The drive axle of a trolley swings about its own axis. This piece, welded to it, does two jobs. Origin: the axle's axis; x rearward, z up.

First, it hands the motors' torque to an upright rod, bolted on with M5 at x 45, z 0. Both wheels striking a sill together give 16 N m, so 356 N at the rod.

Second, when the rod is pulled up, the axle first turns freely. It turns up to 22 degrees this way in normal driving, and up to 25 the other way, and must touch nothing. A sheet floor lies above it at z 48. At 24 degrees this piece has to meet the rear face of a frame rail, which is upright at x -18 and reaches from z 28 to 48, with a 6.2 mm slot along its middle. From there the pull lifts the drive unit, about 150 N.

The axle is an aluminium tube of 50 mm outside diameter, and the floor is 50 mm below the origin. 80 a year.

Both jobs lie in one plane, so one flat piece of 5 mm plate does them, laser-cut with only the rod's 5.3 mm eye drilled. 5052 welds to the aluminium tube.

A ring of 62 mm outside and 50.2 mm bore slips over the tube for welding and stays 19 mm off the floor. It tapers by straight tangents to a 9 mm radius round the eye at 45 mm. Near the ring the arm is about 36 mm deep, so the 356 N shock bends it with under 5 MPa.

The stop is a horn, 18 mm wide and reaching 42 mm from the axis. It is cut leaning 24 degrees rearward, so after 24 degrees of swing its front edge stands upright at x -18 and lies flat against the rail, on the strip below the slot. At 22 degrees it is still clear. Its rounded tip sweeps 45.1 mm from the axis, so it passes 2.9 mm under the sheet floor.

The model, in FreeCAD:

```python
"""Axle arm. Passes the motors' torque to the rod. Its horn meets the frame rail when the rod is pulled up, and the drive unit then rises.
Drawn flat: x is rearward, y is up (the brief's z), and z runs through the plate."""

import math
import FreeCAD as App
import Part
from FreeCAD import Vector

PLATE_T = 5  # plate thickness
PROFILE = 20
PIN_BORE = 5.3
BOX_W = 318
BATTERY = (65, 151, 94)
PAD_SQUEEZED = 4.5
BATTERY_AT = (-28, BOX_W / 2 - PAD_SQUEEZED - BATTERY[1] / 2)  # only its x counts here: the middle of the frame rail, from the axle's axis
AXLE_D = 50
TORQUE_ARM, TORQUE_RING, TORQUE_EYE, RING_BORE = 45, 62, 9, AXLE_D + 0.2
HORN, HORN_TURN = (18, 42), 24  # width and reach; the swing at which it meets the frame rail, 2 degrees past the most that driving turns it this way


def tapered_arm(boss, length, eye):
    """Two circles, at the origin and along x, joined by their tangents."""
    lean = (boss - eye) / length
    touch = Vector(lean, math.sqrt(1 - lean ** 2), 0)
    side = [touch * boss, Vector(length, 0, 0) + touch * eye]
    below = [Vector(p.x, -p.y, 0) for p in side]
    return Part.Face(Part.Wire([
        Part.LineSegment(side[0], side[1]).toShape(),
        Part.Arc(side[1], Vector(length + eye, 0, 0), below[1]).toShape(),
        Part.LineSegment(below[1], below[0]).toShape(),
        Part.Arc(below[0], Vector(-boss, 0, 0), side[0]).toShape(),
    ]))


arm = tapered_arm(TORQUE_RING / 2, TORQUE_ARM, TORQUE_EYE).extrude(Vector(0, 0, PLATE_T))

horn_x = BATTERY_AT[0] + PROFILE / 2
horn = Part.makeBox(HORN[0], HORN[1], PLATE_T, Vector(horn_x, 0, 0))
horn = horn.makeFillet(2, [e for e in horn.Edges if abs(e.CenterOfMass.z - PLATE_T / 2) < 0.01])
horn.rotate(Vector(0, 0, 0), Vector(0, 0, 1), -HORN_TURN)
arm = arm.fuse(horn).removeSplitter()

# the inside corners, where the horn's sides leave the ring
turn = App.Rotation(Vector(0, 0, 1), -HORN_TURN)
corners = [
    turn.multVec(Vector(x, math.sqrt((TORQUE_RING / 2) ** 2 - x ** 2), PLATE_T / 2))
    for x in (horn_x, horn_x + HORN[0])
]
arm = arm.makeFillet(1, [e for e in arm.Edges if any((e.CenterOfMass - c).Length < 0.01 for c in corners)])

arm = arm.cut(Part.makeCylinder(RING_BORE / 2, PLATE_T + 2, Vector(0, 0, -1)))
arm = arm.cut(Part.makeCylinder(PIN_BORE / 2, PLATE_T + 2, Vector(TORQUE_ARM, 0, -1)))

result = arm
Part.show(result)
```
